Cables run from a small rover's tub to the circuit board under its lid. When the lid is lifted, their plugs must not take the pull. A piece is needed that anchors the cable bundle below the board; five a year.

Datum: midway between two standoffs, y along the line through them.

- The standoffs stand at y = ±37 mm, are 5.5 mm across flats and have M3 threads in their ends.
- The bundle is 11.5 mm thick and lies along the same line, under the piece. It is straight from its end at y = -23 mm to y = 10 mm.
- It is held by cable ties 2.5 mm wide, which must not slide along.
- A tug by hand of 20 N, away from the board.
- Edges must not cut cables or ties.

A flat strip between the standoffs is enough. I laser it from 2 mm 5052-H32 and tumble it, which takes off the edges that would cut a tie. It is 8 mm wide with round ends, 82 mm long over all, and has 3.4 mm holes 74 mm apart.

Two pairs of notches hold the ties at y = -14 and -20 mm, near the bundle's end, so that the pull stops there before it reaches the plugs. Two ties also keep the bundle parallel to the bar; one would let it swivel. Each notch is 3 mm wide for a 2.5 mm tie and 1 mm deep, which leaves a 6 mm neck.

The neck is the weakest section. With the whole 20 N on the tie at -14 mm, the moment is 20 x 23 x 51 / 74 = 317 N mm, and the stress 317 / 4 = 79 MPa, below half the yield.

CAD program (OpenSCAD, mm):

```openscad
// Loom bar. Hangs under the main board and takes the loom's pull off the plugs.

$fn = 96;

CLEAR_3 = 3.4;
STRAP_T = 2;
BOARD_HOLES = [for (x = [-43, 0, 43], y = [-37, 37]) [x, y]];
BAR_HOLES = [for (hole = BOARD_HOLES) if (hole[0] == 0) hole];
LOOM_TIES = [-14, -20];
BAND_W = 2.5;
BAR_W = 8;
BAR_NECK = 6;
eps = 0.01;

module rounded_rectangle(size, r) {
    offset(r = r)
        square([size[0] - 2 * r, size[1] - 2 * r], center = true);
}

// They keep the loom's ties from sliding along a bar that lies on the y axis.
module tie_notches() {
    for (s = [-1, 1], y = LOOM_TIES)
        translate([s * (BAR_NECK + BAR_W) / 2, y])
            rounded_rectangle([BAR_W, BAND_W + 0.5], 0.5);
}

module loom_bar() {
    difference() {
        linear_extrude(height = STRAP_T)
            difference() {
                hull()
                    for (hole = BAR_HOLES)
                        translate(hole)
                            circle(d = BAR_W);
                tie_notches();
            }
        for (hole = BAR_HOLES)
            translate([hole[0], hole[1], -eps])
                cylinder(d = CLEAR_3, h = STRAP_T + 2 * eps);
    }
}

loom_bar();
```
